This is the pressure barrel of a prosthetic knee's damper: a 27 mm piston strokes 26 mm in it, with 260 bar at most above the piston. From the chamber's floor, the piston's stack reaches 24.7 mm up at rest; a valve block with a 32 × 1 internal thread, sealed by a 30 × 1.5 O-ring, seats at 39 mm and closes the chamber at 51.5 mm. Below, a 12 mm rod leaves through a 12 × 14 × 8 bush and a 12 × 17 × 3.5 seal, held by a collar with a 22 × 1 thread, whose seat is 12.5 mm under the floor; the floor also takes 6.1 kN from a stop ring of 7.7 to 11 mm radius, air under the piston must be let out when filling, and the barrel moves in a trough 39 mm wide. 1,500 a year.

Everything here shares one axis, so it is a turned part, in 7075-T6 for strength at low mass. Bore, spigot and upper thread are cut in one chucking, and the bore is honed for the piston's seal.

The barrel is 34.5 mm outside, a 3.75 mm wall, and clears the trough. At 260 bar its hoop stress is 108 MPa. The thinnest place is the O-ring's groove, with 1.6 mm left; taken alone it would see about 235 MPa, roughly half of yield, and thicker metal on both sides helps it.

A small flare under the spigot gives the valve block a full shoulder. The bore's upper end is coned to lead the piston's seal in.

The floor is 5.5 mm thick around the neck. The neck stands under most of the stop ring and holds the bush and seal in two steps. For bleeding, a 1 mm hole opens in the floor just outside the ring and meets a cross hole, threaded M2.5 for a screw that presses a ball shut.

The model, in CadQuery:

```python
"""Cylinder. The chamber's floor lies at z = 50, and the valve block's end is up."""

import math
import cadquery as cq

BORE_R = 13.5
BODY_R = 18.25
BARREL_R = 17.25
CHAMBER_Z, CEILING_Z = 50, 101.5
GLAND_Z = 37.5
BARREL_Z = 44.5
BLOCK_Z = 89
BARREL_THREAD_Z = BLOCK_Z + 6
BARREL_SEAL_Z = BLOCK_Z + 2.4
ROD_SEAL = (17, 3.5)
CYLINDER = [(8.8, GLAND_Z), (10.3, GLAND_Z), (11, GLAND_Z + 0.7), (11, BARREL_Z - 2), (10.3, BARREL_Z - 2), (10.3, BARREL_Z), (BARREL_R, BARREL_Z), (BARREL_R, BLOCK_Z - 4), (BODY_R, BLOCK_Z - 1.5), (BODY_R, BLOCK_Z),
            (16.2, BLOCK_Z), (16.2, BARREL_SEAL_Z - 1), (15.1, BARREL_SEAL_Z - 1), (15.1, BARREL_SEAL_Z + 1), (16.2, BARREL_SEAL_Z + 1), (16.2, BARREL_THREAD_Z - 1.7), (15.3, BARREL_THREAD_Z - 1.7),
            (15.3, BARREL_THREAD_Z), (16, BARREL_THREAD_Z), (16, CEILING_Z - 0.9), (15.3, CEILING_Z - 0.2), (BORE_R + 0.5, CEILING_Z - 0.2), (BORE_R, CEILING_Z - 1.6), (BORE_R, CHAMBER_Z),
            (7.3, CHAMBER_Z), (7, CHAMBER_Z - 0.5), (7, GLAND_Z + 4), (ROD_SEAL[0] / 2, GLAND_Z + 4), (ROD_SEAL[0] / 2, GLAND_Z + 0.6)]
BLEED_Z, BLEED_R, BLEED_D, BLEED_TAP = CHAMBER_Z - 2.3, 11.9, 1, (3.55, 4.3)  # the screw presses a ball on the drill's cone
BLEED_THREAD_D, BLEED_TAP_D = 2.5, 2.05
ROUNDED = [(BARREL_R, BARREL_Z), (BORE_R, CHAMBER_Z)]


def is_rounded(edge):
    """Whether this is the barrel's lower rim or the edge of the chamber's floor."""
    return edge.geomType() == "CIRCLE" and any(
        abs(edge.radius() - r) < 1e-3 and abs(edge.Center().z - z) < 1e-3 for r, z in ROUNDED
    )


cylinder = (
    cq.Workplane("XZ")
    .polyline(CYLINDER)
    .close()
    .revolve(360, (0, 0, 0), (0, 1, 0))
    .edges()
    .filter(is_rounded)
    .fillet(0.8)
)

# the bleed screw's tapped hole and the drill beyond it, inward from the barrel's side
thread, depth = BLEED_TAP
slope = math.tan(math.radians(118 / 2))
drill_depth = BARREL_R - BLEED_R + BLEED_D / 2
bleed = (
    cq.Workplane("XZ", origin=(-BARREL_R, 0, BLEED_Z))
    .polyline([
        (0, 0),
        (0, BLEED_THREAD_D / 2),
        (thread, BLEED_THREAD_D / 2),
        (thread, BLEED_TAP_D / 2),
        (depth, BLEED_TAP_D / 2),
        (depth + (BLEED_TAP_D - BLEED_D) / 2 / slope, BLEED_D / 2),
        (drill_depth, BLEED_D / 2),
        (drill_depth + BLEED_D / 2 / slope, 0),
    ])
    .close()
    .revolve(360, (0, 0, 0), (1, 0, 0))
)

# up into the chamber
riser = cq.Workplane("XY", origin=(-BLEED_R, 0, BLEED_Z)).circle(BLEED_D / 2).extrude(3)

result = cylinder.cut(bleed).cut(riser)
```
